The aisle face of a camper cabinet fills 1,650 mm between two end uprights and stands from the floor to a worktop at 728. From the tailgate upright's face, 15 mm dividers meet it centred at 227.5 and 1,103.5, with a shelf between them at 235 to 250 high; it must open into the space under that shelf, take two hinged doors to the cupboard beyond the second divider, with the first door's opening starting at 1,120, and let a hand push up a hatch that spans 90 to 900. Two folding table brackets, centred at 490 and 1,010, each bolt on at 22 either side, 511.5 and 641.5 high, and the folded table covers 410 to 1,090 from 256 to 657 high. A magnetic catch centred at 750, 275 high, keeps it folded. The second door hangs on a 15 mm hinge post fixed to the board's inner face, centred at 1,606.5 and 129 to 569 high. A corner load of 12 kg pulls each top bolt with 190 N. Yearly need: 300.

A single board keeps four openings in line with no joints between them, and it braces the cabinet lengthwise. It is 15 mm birch plywood, 1,650 x 728 mm, routed in one piece.

The locker opening is 810 x 130 and ends 16 below the shelf. The two door openings are 210 x 520, with 50 between them. All three have an 89 mm sill, which ties the foot together and holds stores in, and 20 mm corners that a router can cut. The hand slot, 130 x 70, is centred at 320, so it ends 25 mm short of the folded table.

Table bolts go right through, because 190 N is a straight pull that short wood screws would have to resist by their threads. Their heads are countersunk in the inner face. Two floor angles bolt on inside, with four heads flush in the aisle face. Cams and dowels join the neighbours from inside.

The part in CadQuery (millimetres):

```python
"""Front frame.

x runs along the cabinet and starts 25 mm before the tailgate upright's face, so the board begins at x = 25;
y runs up from the floor, z inward from the aisle face.
"""

import cadquery as cq

PLY = 15
LENGTH, HEIGHT = 2110, 743
OVERHANG = 10
TOP = HEIGHT - PLY  # underside of the worktop
NEAR_Y = OVERHANG
FAR_Y = LENGTH - OVERHANG - PLY
BAY_W = 395  # fridge bay
STEP_Y = FAR_Y - BAY_W - PLY
END_DIVIDER_Y = 245
BIN_Z = 235
OPENING_R = 20
SILL = 89
LEDGE = 10  # how far the door stops reach into an opening
HAND_AT, HAND_L, HAND_H = (345, 660), 130, 70  # hole in the front frame to push the hatch up through
CUPBOARD_Y, CUPBOARD_W, CUPBOARD_H, MULLION = 1145, 210, 520, 50
LOCKER_Y, LOCKER_W, LOCKER_H = 275, 810, 130
BATTEN_W = 34
STOP_PITCH = 80
STOP_OFFSET = 110
TABLE_Y = 775
TABLE_Z = 675
CATCH_Z, CATCH_PITCH = 275, 36
CAM_D, CAM_DEPTH, CAM_EDGE = 15, 12, 24
BOLT_HOLE = 8
BOLT_PILOT = 5
BOLT_THREAD_L = 11
CAM_ZS = (100, 364, 604)
FRAME_CAM_YS, POST_CAM_XS = (130, 690, 1380), (-150, -50, 50, 150)
DOWEL_D, DOWEL_L, DOWEL_IN = 6, 30, 12
DOWEL_ZS, BIN_DOWEL_YS = (190, 500), (400, 690, 980)
M5_CLEAR = 5.5
M5_HEAD = 11.2
ANGLE_PITCH = 26
ANGLE_BOLT_Z = 32
ANCHOR_YS = (135, 1380)
SCREW_PILOT = 2.5
METAL = 2  # flanges of the fittings
MOUNT = 9
STRIKE_T = 1.5  # leaves 0.5 under the bolt
STRIKE_PITCH = 36
BRACKET_PITCH = 520
BRACKET_T = 21
WALL_EAR_XS, WALL_EAR_PITCH = (8, 138), 44
DIVIDER_Y = CUPBOARD_Y - MOUNT - PLY
FRAME_Y, FRAME_L = NEAR_Y + PLY, STEP_Y - NEAR_Y - PLY
BATTEN_SCREW = (BATTEN_W - LEDGE) / 2


def pair(pitch):
    return -pitch / 2, pitch / 2


DOOR_Z = SILL + CUPBOARD_H / 2  # middle of the cupboard doors
DOOR_EDGES = (CUPBOARD_Y + CUPBOARD_W, CUPBOARD_Y + CUPBOARD_W + MULLION)  # either side of the mullion
POST_Y = CUPBOARD_Y + 2 * CUPBOARD_W + MULLION + MOUNT + PLY / 2
BRACKET_YS = [TABLE_Y + y for y in pair(BRACKET_PITCH)]
BRACKET_Z = TABLE_Z - PLY - BRACKET_T / 2
DIVIDER_YS = [y + PLY / 2 for y in (END_DIVIDER_Y, DIVIDER_Y)]

# joints in the edges of the frame
CAMS = [
    *[(FRAME_Y + CAM_EDGE, z) for z in CAM_ZS],
    *[(STEP_Y - CAM_EDGE, z) for z in CAM_ZS[::2]],  # none behind the hinge post
    *[(y, TOP - CAM_EDGE) for y in FRAME_CAM_YS],
]

# joints in the inner face
BOLTS = [
    *[(y, z) for y in DIVIDER_YS for z in CAM_ZS],
    *[(POST_Y, DOOR_Z + x) for x in POST_CAM_XS],
]
DOWELS = [
    *[(y, BIN_Z + PLY / 2) for y in BIN_DOWEL_YS],
    *[(y, z) for y in DIVIDER_YS for z in DOWEL_ZS],
]

WALL_HOLES = [(y + dy, BRACKET_Z - x) for y in BRACKET_YS for x in WALL_EAR_XS for dy in pair(WALL_EAR_PITCH)]
ANGLE_HOLES = [(ANGLE_BOLT_Z, y + dy) for y in ANCHOR_YS for dy in pair(ANGLE_PITCH)]
STRIKE_SCREWS = [(y, DOOR_Z + dz) for y in (DOOR_EDGES[0] + 12, DOOR_EDGES[1] - 12) for dz in pair(STRIKE_PITCH)]
CATCH_SCREWS = [(CATCH_Z, TABLE_Y + dy) for dy in pair(CATCH_PITCH)]
STOP_SCREWS = [
    (y, DOOR_Z + offset + dz)
    for y, offset in ((DOOR_EDGES[0] + BATTEN_SCREW, STOP_OFFSET), (DOOR_EDGES[1] - BATTEN_SCREW, -STOP_OFFSET))
    for dz in pair(STOP_PITCH)
]


def opening(x, y, width, height, radius=OPENING_R):
    return (
        cq.Workplane("XY", origin=(x, y, 0))
        .rect(width, height, centered=False)
        .extrude(PLY)
        .edges("|Z")
        .fillet(radius)
    )


def edge_holes(plane, origin, points, diameter, depth):
    return cq.Workplane(plane, origin=origin).pushPoints(points).circle(diameter / 2).extrude(depth)


part = (
    cq.Workplane("XY", origin=(FRAME_Y, 0, 0))
    .rect(FRAME_L, TOP, centered=False)
    .extrude(PLY)
    .cut(opening(LOCKER_Y, SILL, LOCKER_W, LOCKER_H))
    .cut(cq.Workplane("XY").center(*HAND_AT).slot2D(HAND_L, HAND_H).extrude(PLY))
)
for i in range(2):
    part = part.cut(opening(CUPBOARD_Y + i * (CUPBOARD_W + MULLION), SILL, CUPBOARD_W, CUPBOARD_H))

# bolt and dowel holes in the two ends and the top edge
BOLT_DEPTH = CAM_EDGE - 4
DOWEL_DEPTH = DOWEL_L - DOWEL_IN + 1
for plane, origin, way, bolts, dowels in (
    ("YZ", (FRAME_Y, 0, 0), 1, CAM_ZS, DOWEL_ZS),
    ("YZ", (STEP_Y, 0, 0), -1, CAM_ZS[::2], DOWEL_ZS),
    ("XZ", (0, TOP, 0), 1, FRAME_CAM_YS, BRACKET_YS),
):
    part = part.cut(edge_holes(plane, origin, [(p, PLY / 2) for p in bolts], BOLT_HOLE, way * BOLT_DEPTH))
    part = part.cut(edge_holes(plane, origin, [(p, PLY / 2) for p in dowels], DOWEL_D, way * DOWEL_DEPTH))

# holes from the inner face
inner = cq.Workplane("XY", origin=(0, 0, PLY))
for points, diameter, depth in (
    (CAMS, CAM_D, CAM_DEPTH),
    (BOLTS, BOLT_PILOT, BOLT_THREAD_L + 1),
    (DOWELS, DOWEL_D, DOWEL_IN),
    (STRIKE_SCREWS, SCREW_PILOT, 12 - STRIKE_T + 1),
    (STOP_SCREWS, SCREW_PILOT, 25 - PLY + 1),
):
    part = part.copyWorkplane(inner).pushPoints(points).hole(diameter, depth)
part = part.copyWorkplane(inner).pushPoints(WALL_HOLES).cskHole(M5_CLEAR, M5_HEAD, 90, PLY)

# holes from the outer face, whose workplane has its x axis up the frame
outer = cq.Workplane("YX")
part = part.copyWorkplane(outer).pushPoints(ANGLE_HOLES).cskHole(M5_CLEAR, M5_HEAD, 90, PLY)
part = part.copyWorkplane(outer).pushPoints(CATCH_SCREWS).hole(SCREW_PILOT, 12 - METAL + 1)

result = part
```
